A lever in the front of a server's drive tray turns through 55° on this pin, which must stay in for good once fitted and bears 160 N across its middle. It passes through two plastic cheeks, with 3.1 bores, and a lever between them with a 3.2 bore; the cheeks' outer seats are 13.8 apart, sunk 0.55 deep in counterbores 5.2 across, each cheek is 1.1 thick there, and nothing may stand out of the counterbores, because the next tray slides past. The cheeks must not be squeezed onto the lever, and 200,000 are fitted a year without glue.

A rivet is permanent, cheap and needs no glue. This one is semi-tubular: 3.0 across, cold headed in C10C steel and blackened.

The head is 4.6 × 0.5 and the rolled rim 4.2 × 0.4, so both stay inside their counterbores. A hollow 2.2 across leaves a 0.4 wall at the far end, which rolls over with a light force that the plastic cheek can stand. Rolling is done to a stop, with 13.8 between head and rim, so the cheeks keep their distance and the lever turns freely.

The hollow, with its coned floor, ends 0.9 inside the far seat. The pin is therefore solid where cheek and lever shear it: 80 / 7.1 = 11 MPa, which is nothing for steel. The diameter is set by the plastic instead: 160 / (2 × 1.1 × 3) = 24 MPa in the cheeks.

CAD program (CadQuery, mm):

```python
"""Pivot pin. A semi-tubular rivet, rolled over to a stop so that the cheeks don't pinch the lever."""

import cadquery as cq

PIN_HEAD_D = 4.6
PIN_HEAD_H = 0.5
PIN_RECESS_D = 1.8
PIN_RECESS_H = 0.6
PIN_D = 3
PIN_SEAT = 6.9
RIM_D, RIM_H, HOLLOW_D, HOLLOW_IN = 4.2, 0.4, 2.2, 0.6  # the pin's hollow end is rolled over behind the far cheek


def pin_profile():
    """Half section (r, z) of the pivot pin with its hollow end; its head stands on z = 0."""
    r, head, floor, hollow = PIN_D / 2, PIN_HEAD_D / 2, PIN_HEAD_H - PIN_RECESS_H, HOLLOW_IN - 2 * PIN_SEAT
    seat = -2 * PIN_SEAT
    end = seat - RIM_H
    return (
        cq.Workplane("XZ")
        .moveTo(0, hollow + 0.3)
        .lineTo(HOLLOW_D / 2, hollow)
        .lineTo(HOLLOW_D / 2, end + 0.4)
        .tangentArcPoint((HOLLOW_D / 2 + 0.4, end), relative=False)
        .lineTo(RIM_D / 2 - 0.2, end)
        .tangentArcPoint((RIM_D / 2, end + 0.2), relative=False)
        .lineTo(RIM_D / 2, seat)
        .lineTo(r, seat)
        .lineTo(r, 0)
        .lineTo(head, 0)
        .lineTo(head, PIN_HEAD_H - 0.2)
        .lineTo(head - 0.2, PIN_HEAD_H)
        .lineTo(PIN_RECESS_D / 2, PIN_HEAD_H)
        .lineTo(PIN_RECESS_D / 2 - 0.2, floor)
        .lineTo(0, floor)
        .close()
    )


result = pin_profile().revolve(360, (0, 0, 0), (0, 1, 0))
```
